- Guides the pin that sets a detachable drone wing's angle, and passes the pin's force into the wing stub and the pod.
- All positions are distances from the aircraft's centre plane, along the pin's axis.
- The wing's pin is ground to 9.95 and enters from the outboard end, at 584, as far as 515.
- It is bonded into two plates in the pod at 25 and 99, and into ribs at 190, 385 and 578. The other wing's sleeve begins on the far side of the centre plane.
- An M4 lock screw comes from below at 530, through a threaded block that is bonded round this piece. It passes the pin's lower wall and presses the upper wall against this piece.
- Worst force across the pin: about 500 N at the outboard end.
- The wing must slide on by hand and not rattle.
- 120 a year, outdoors.

A rattling pin would let the wing's angle change, so the fit matters only where the pin runs. The rest is a long, light tie between ribs and pod.

Drawn 6061-T6 tube of 13 × 1.6 has a bore of 9.8. I saw it to 572, from 12 off the centre plane to the stub's end, and ream only the last 75 to 10.0. The pin reaches 69 in, so it always runs in reamed bore, with 0.05 of play.

The 500 N acts at the mouth, where the end rib holds the sleeve, so the tube isn't bent over a free length. Bonded into both plates and all three ribs, it also carries what reaches the pod.

At 518 from its inner end a 4.5 hole lets the lock screw through the lower wall only. The upper wall stays whole, because the screw clamps the pin against it. 6061 stands the weather without a coating.

CAD program (CadQuery, mm):

```python
"""Pin sleeve. Z runs outboard from its inner end, which lies 12 off the aircraft's centre plane; X points down."""

import cadquery as cq

CLEAR = {2.5: 2.9, 3: 3.4, 4: 4.5, 5: 5.5, 6: 6.6}  # clearance holes
SEAM = 585
SEAM_GAP = 0.8
PIN_SLEEVE = (13, 1.6)
PIN = (10, 1.5)
PIN_REAMED = 75
PIN_SLEEVE_IN = 12
LOCK_U = 530


def tube(size, long):
    return (
        cq.Workplane("XY")
        .circle(size[0] / 2)
        .circle(size[0] / 2 - size[1])
        .extrude(long)
    )


long = SEAM - SEAM_GAP - PIN_SLEEVE_IN
ream = (
    cq.Workplane("XY")
    .workplane(offset=long - PIN_REAMED)
    .circle(PIN[0] / 2)
    .extrude(PIN_REAMED)
)
lock_hole = (
    cq.Workplane("YZ")
    .center(0, LOCK_U - PIN_SLEEVE_IN)
    .circle(CLEAR[4] / 2)
    .extrude(PIN_SLEEVE[0])
)

result = tube(PIN_SLEEVE, long).cut(ream).cut(lock_hole)
```
